A robot's carriage runs along a floor track and has to pull its energy chain with it. Please design the piece that reaches out from the carriage to the chain.

Datum: middle of the carriage's flat deck, x across, y along the track. The deck ends at x −465 and has four M10 threads at x −425, y ±70 and ±200. The chain's end link lies with its top level with the deck and has M8 threads at x −810 and −690, y 180. A duct spigot stands on top at (−930, 210): its 60 tube passes down through, and its 134 flange has four M8 clearance holes on a 112 circle, at 45° to x. Two cable clamps, with feet 84 × 40 and M6 screws 60 apart, sit at (−655, −195), in line with y, and at (−520, 205), turned 35° from x.

The chain pulls 400 N along y and weighs down with 150 N. Dusty hall; 300 a year.

Everything sits at deck level, on top or hanging just below, so one flat plate does the job without a bend. I laser-cut it from 8 mm S235, drill the threads in a jig and powder-coat it.

It measures 615 × 530. That takes in the spigot's flange with 13 to spare on both outer sides, and the full length of the bolt row on the deck.

The plate hangs 545 beyond the deck. Its own weight, the chain's 150 N and the spigot bend it at the deck's edge with about 100 N·m. On a section of 530 × 8 that is 18 MPa. The chain's pull acts in the plate's plane, where it is stiffest; the outer M10 screws see about 0.3 kN from the twist.

Eight millimetres also gives M8 and M6 a full thread, so spigot and clamps need no nuts underneath, where the chain runs. The duct passes through a 74 hole, 7 clear all round.

CAD program (CadQuery, mm):

```python
"""Drag plate."""

import cadquery as cq

CLEARANCE = {6: 6.6, 8: 9, 10: 11}
THICKNESS = 8
CHAIN_X = -750
CHAIN_MOVING = 180
DRAG_HOLES = [(-425, y) for y in (-200, -70, 70, 200)]
CHAIN_END_HOLES = [(CHAIN_X - 60, CHAIN_MOVING), (CHAIN_X + 60, CHAIN_MOVING)]
STUB_PLACE = (-930, 210, 8)  # the duct spigot's flange, on top of the plate
SUPPLY_CLAMP, DRIVE_CLAMP = ((-655, -195, 8), 90), ((-520, 205, 8), 35)

plate = (
    cq.Workplane("XY")
    .box(615, 530, THICKNESS, centered=False)
    .translate((-1010, -240, 0))
    .edges("|Z")
    .fillet(20)
)

plate = (
    plate.faces(">Z")
    .workplane(origin=(0, 0, 0))
    .pushPoints(DRAG_HOLES)
    .hole(CLEARANCE[10])
    .faces(">Z")
    .workplane(origin=(0, 0, 0))
    .pushPoints(CHAIN_END_HOLES)
    .hole(CLEARANCE[8])
)

plate = (
    plate.faces(">Z")
    .workplane(origin=STUB_PLACE)
    .hole(74)
    .faces(">Z")
    .workplane(origin=STUB_PLACE)
    .polarArray(112 / 2, 45, 360, 4)
    .hole(8)
)

for at, turn in (SUPPLY_CLAMP, DRIVE_CLAMP):
    plate = (
        plate.faces(">Z")
        .workplane(origin=at)
        .transformed(rotate=(0, 0, turn))
        .rarray(60, 1, 2, 1)
        .hole(6)
    )

result = plate
```
